A filling lance dips into jerrycans and is shut at its foot by a valve that opens downwards. This part is the foot's fixed half: seat and throttle. z = 0 is its lower face.

- Lance tube above: 32 mm outside, 28 mm bore, starting at z = 18.
- Shut, a soft 45-degree cone presses up from below. Its 27 mm diameter then lies at z = 0, and it closes with about 270 N.
- A spool runs inside. Shut, it is 23.6 mm across from z = 1 to 2, tapers to 22.8 mm at z = 11, and then narrows to a 16 mm stem.
- Passage: about 26 mm² with the valve 4 mm open, at least 220 mm² at 15 mm.
- The foot must pass a 48 mm neck.
- Liquid at 3 bar, water-based; no ledges that hold drips outside.
- 40 a year.

The flow figures set the bore. At 4 mm of stroke the spool measures 23.3 mm where it passes the bore's lower edge, and a 24 mm bore leaves a ring of 26 mm² there. Fully open, only the 16 mm stem stands in the bore, and the passage is 452 − 201 = 251 mm².

The seat is a 45-degree cone from 27 to 24 mm, 1.5 mm high. It matches the soft cone, so the two meet on a surface and not on an edge.

Outside, the nozzle is 32 mm for its lower 18 mm, flush with the tube. That leaves no step for drips and 8 mm all round in the neck. A 27.8 mm spigot, 4 mm long, enters the tube and centres the seat before welding.

It is turned from stainless 316, with bore and seat cut in one clamping so that they share an axis. Polishing afterwards helps the liquid run off.

The part in OpenSCAD (millimetres):

```openscad
// Nozzle.

$fn = 96;

TAPER = undef;
LEAD_IN = 0.5;
// [diameter, length] of each step, from z = 0 up
NOZZLE = [[32, 18], [27.8, 4]];
NOZZLE_BORE = [[27, 0], [TAPER, 1.5], [24, 20.5]];

// Half the section of a turned piece, with a lead-in on every proud corner.
module half_section(outside, bore, lead) {
    body_r = outside[0][0] / 2;
    tip_r = outside[1][0] / 2;
    mouth_r = bore[0][0] / 2;
    bore_r = bore[2][0] / 2;
    shoulder = outside[0][1];
    height = shoulder + outside[1][1];

    polygon([
        // outside
        [body_r - lead, 0],
        [body_r, lead],
        [body_r, shoulder - lead],
        [body_r - lead, shoulder],
        [tip_r, shoulder],
        [tip_r, height - lead],
        [tip_r - lead, height],
        // bore
        [bore_r + lead, height],
        [bore_r, height - lead],
        [bore_r, bore[1][1]],
        [mouth_r, 0]
    ]);
}

rotate_extrude()
    half_section(NOZZLE, NOZZLE_BORE, LEAD_IN);
```
